The base carries a SCARA robot's shoulder and houses its motor and sockets. Datum: shoulder axis at table level, x to the rear.

- Table: M10 bolts at x −88/35/158, y ±93; 6 mm dowels at x −51, y ±93.
- Top, z 187: shoulder ring, Ø100 spigot, twelve M6 on Ø147 from 0°. Standpipe at x 127, 35 mm bore, four M4 on Ø56 at 45°.
- Stop posts, Ø20, 30 deep, at (149, ±51), each locked by an M4 screw from behind at z 167. A crash puts 12 kN on one, 16 mm above the top.
- Rear, x 170: connector plate, M4 at y ±75, z 20/95/170; sockets reach inside. Harness bracket, M4 at y ±10, z 159, seat x 165.5.
- Underside: cover 262 × 170 × 3, M3 at x −65/35/135, y ±78.5.
- Inside: 60 mm square motor down to z 82, fitted from below.

Dry hall, 300 a year.

The job is a stiff box with a large hollow. Milled from solid, a 270 × 206 × 187 block would weigh 28 kg, so I sand-cast it in A356 round a core and mill all six faces.

The core's sand leaves through the open bottom; 1° of draft frees the core from its box. Side walls start at 7 mm, enough for the cover's M3 threads in their middle; the rear is 12 mm. The roof is 14 mm, so the M6 threads end inside it.

The stop posts need more depth. The hollow ends at z 152 in its rear corners, giving 35 mm of metal for the 30 mm seats. At 12 kN the edge pressure is 12,000 / (20 × 30) × 7.2 = 144 MPa, to be proved in a crash test. The casting must be heat-treated to T6, which yields at about 165 MPa or more; as cast, A356 yields at about 85 MPa and the seats would give way.

A foot 206 wide and 10 thick takes the table bolts outside the walls. The bottom cover lies in a 3.5 mm recess, clear of the table. A 130 × 132 mm hatch admits the sockets and a fitter's hand.

CAD program (CadQuery, mm):

```python
"""Base."""

import math
import cadquery as cq

LEAD_IN = 0.5
PITCH = {3: 0.5, 4: 0.7, 5: 0.8, 6: 1.0, 8: 1.25}
CORE = {3: 2.5, 4: 3.3, 5: 4.2, 6: 5.0, 8: 6.8}
TAP_DEPTH = {3: 7.5, 4: 9.5, 5: 9.5, 6: 10, 8: 15.5}
DRILL_POINT = 140
BASE_FRONT, BASE_REAR, BASE_W, BASE_H = -100, 170, 164, 187
FOOT_W, FOOT_T = 206, 10
BOLT_D, BOLT_Y, BOLT_PITCH = 11, 93, 123  # floor bolts M10
DOWEL_D, DOWEL_X = 6, -51
BASE_WALL, BASE_REAR_WALL, BASE_TOP, BASE_DRAFT, BASE_CORNER, BASE_FILLET = 7, 12, 14, 1, 14, 8
BASE_BORE = 100
HATCH_W, HATCH_LOW, HATCH_HIGH, HATCH_R = 130, 18, 150, 12
STOP_PAD, STOP_PAD_Z, STOP_PAD_R = 16, 152, 12  # the roof is thickened round each stop
BOTTOM_L = 262
BOTTOM_W = 170
BOTTOM_R = 12
BOTTOM_SINK = 3.5
BOTTOM_PLAY = 1
BASE_MID = (BASE_FRONT + BASE_REAR) / 2
BOLTS = [(BASE_MID + k * BOLT_PITCH, s * BOLT_Y) for k in (-1, 0, 1) for s in (-1, 1)]
DOWELS = [(DOWEL_X, s * BOLT_Y) for s in (-1, 1)]
BOTTOM_SCREWS = [(k * 100, s * 78.5) for k in (-1, 0, 1) for s in (-1, 1)]
SPARE_HOLES = [(96, s * 38) for s in (-1, 1)]  # spare M6 threads
PANEL_SCREWS = [(s * 75, z) for s in (-1, 1) for z in (20, 95, 170)]
BRACKET_SCREWS, BRACKET_SINK, BRACKET_RECESS, BRACKET_THREAD = [(s * 10, 9) for s in (-1, 1)], 4.5, (42, 36, 6), 14
RING_CIRCLE = 147
RING_SCREWS = 12
STOP_FOOT, STOP_SUNK, STOP_PLACES = 20, 30, [(149, s * 51) for s in (-1, 1)]
POST_GROOVE_Z = -20
PIPE_X = 127
PIPE_BORE = 35
PIPE_CIRCLE = 56


def circle(d, count, start=0):
    return [(d / 2 * math.cos(a), d / 2 * math.sin(a)) for a in (math.radians(start + 360 * k / count) for k in range(count))]


def shifted(places, x, y=0):
    return [(x + u, y + v) for u, v in places]


def on_top(places, z):
    return [cq.Location((x, y, z)) for x, y in places]


def beneath(places, z):
    return [facing((x, y, z), (0, 0, -1)) for x, y in places]


def facing(place, way):
    return cq.Plane(origin=place, normal=way).location


def drilled_depth(m, depth):
    return depth + 2 * PITCH[m]


def point_length(d):
    return d / 2 / math.tan(math.radians(DRILL_POINT / 2))


def revolved(points, places):
    """The half section (radius, z), revolved about z, at each place; a place's z points out of the work."""
    tool = cq.Workplane("XZ").polyline(points).close().revolve(360, (0, 0, 0), (0, 1, 0)).val()
    return cq.Workplane(obj=cq.Compound.makeCompound([tool.moved(place) for place in places]))


def holes(places, d, depth, lead=0):
    mouth = [(d / 2 + lead, 0), (d / 2, -lead)] if lead else [(d / 2, 0)]
    return revolved([(0, 0), *mouth, (d / 2, -depth), (0, -depth)], places)


def tapped_holes(places, m, depth=None):
    depth = depth or TAP_DEPTH[m]
    r, end = CORE[m] / 2, drilled_depth(m, depth)
    return revolved([(0, 0), (m / 2, 0), (m / 2, -depth), (r, -depth), (r, -end), (0, -end - point_length(CORE[m]))], places)


def rear_pocket(z, width, height, radius, depth):
    return (
        cq.Workplane("YZ", origin=(BASE_REAR, 0, z))
        .rect(width, height)
        .extrude(-depth)
        .edges("|X")
        .fillet(radius)
    )


RING_HOLES = circle(RING_CIRCLE, RING_SCREWS)
PIPE_HOLES = circle(PIPE_CIRCLE, 4, 45)


def base_room():
    """The cast hollow, open at the bottom. Its two rear corners end lower, and leave a pad of metal round each stop."""
    whole = (
        cq.Sketch()
        .push([(BASE_MID + (BASE_WALL - BASE_REAR_WALL) / 2, 0)])
        .rect(BASE_REAR - BASE_FRONT - BASE_WALL - BASE_REAR_WALL, BASE_W - 2 * BASE_WALL)
        .reset()
        .vertices()
        .fillet(BASE_CORNER)
        .reset()
    )
    notched = (
        whole.copy()
        .push([(x + STOP_PAD, y + math.copysign(STOP_PAD, y)) for x, y in STOP_PLACES])
        .rect(4 * STOP_PAD, 4 * STOP_PAD, mode="s")
        .reset()
        .vertices(cq.selectors.BoxSelector((BASE_MID, -BASE_W, -1), (BASE_REAR, BASE_W, 1)))
        .fillet(STOP_PAD_R)
        .reset()
    )
    low, high = (
        cq.Workplane("XY")
        .placeSketch(plan)
        .extrude(height, taper=BASE_DRAFT)
        .faces(">Z")
        .edges()
        .fillet(radius)
        for plan, height, radius in ((whole, STOP_PAD_Z, BASE_FILLET / 2), (notched, BASE_H - BASE_TOP, BASE_FILLET))
    )
    return low.union(high)


middle = cq.Workplane("XY", origin=(BASE_MID, 0, 0))
foot = middle.rect(BASE_REAR - BASE_FRONT, FOOT_W).extrude(FOOT_T)
bottom_recess = (
    middle.rect(BOTTOM_L + BOTTOM_PLAY, BOTTOM_W + BOTTOM_PLAY)
    .extrude(BOTTOM_SINK)
    .edges("|Z")
    .fillet(BOTTOM_R)
)

base = (
    middle.rect(BASE_REAR - BASE_FRONT, BASE_W)
    .extrude(BASE_H)
    .union(foot)
    .cut(base_room())
    .cut(bottom_recess)
    .cut(rear_pocket((HATCH_LOW + HATCH_HIGH) / 2, HATCH_W, HATCH_HIGH - HATCH_LOW, HATCH_R, 2 * BASE_REAR_WALL))
    .cut(holes(on_top(BOLTS, FOOT_T), BOLT_D, FOOT_T))
    .cut(holes(on_top(DOWELS, FOOT_T), DOWEL_D, FOOT_T))
    .cut(holes(on_top([(0, 0)], BASE_H), BASE_BORE, BASE_TOP + BASE_FILLET, LEAD_IN))
    .cut(holes(on_top([(PIPE_X, 0)], BASE_H), PIPE_BORE, BASE_TOP + BASE_FILLET))
    .cut(tapped_holes(on_top(RING_HOLES + SPARE_HOLES, BASE_H), 6))
    .cut(tapped_holes(on_top(shifted(PIPE_HOLES, PIPE_X), BASE_H), 4))
    .cut(holes(on_top(STOP_PLACES, BASE_H), STOP_FOOT, STOP_SUNK, LEAD_IN))
)
for x, y in STOP_PLACES:  # for the posts' set screws, behind the connector plate
    base = base.cut(holes([facing((BASE_REAR, y, BASE_H + POST_GROOVE_Z), (1, 0, 0))], 4, BASE_REAR - x))
base = (
    base.cut(rear_pocket(HATCH_HIGH, *BRACKET_RECESS, BRACKET_SINK))
    .cut(tapped_holes([facing((BASE_REAR - BRACKET_SINK, y, HATCH_HIGH + z), (1, 0, 0)) for y, z in BRACKET_SCREWS], 4, BRACKET_THREAD))
    .cut(tapped_holes(beneath(shifted(BOTTOM_SCREWS, BASE_MID), BOTTOM_SINK), 3))
    .cut(tapped_holes([facing((BASE_REAR, y, z), (1, 0, 0)) for y, z in PANEL_SCREWS], 4))
)

result = base
```
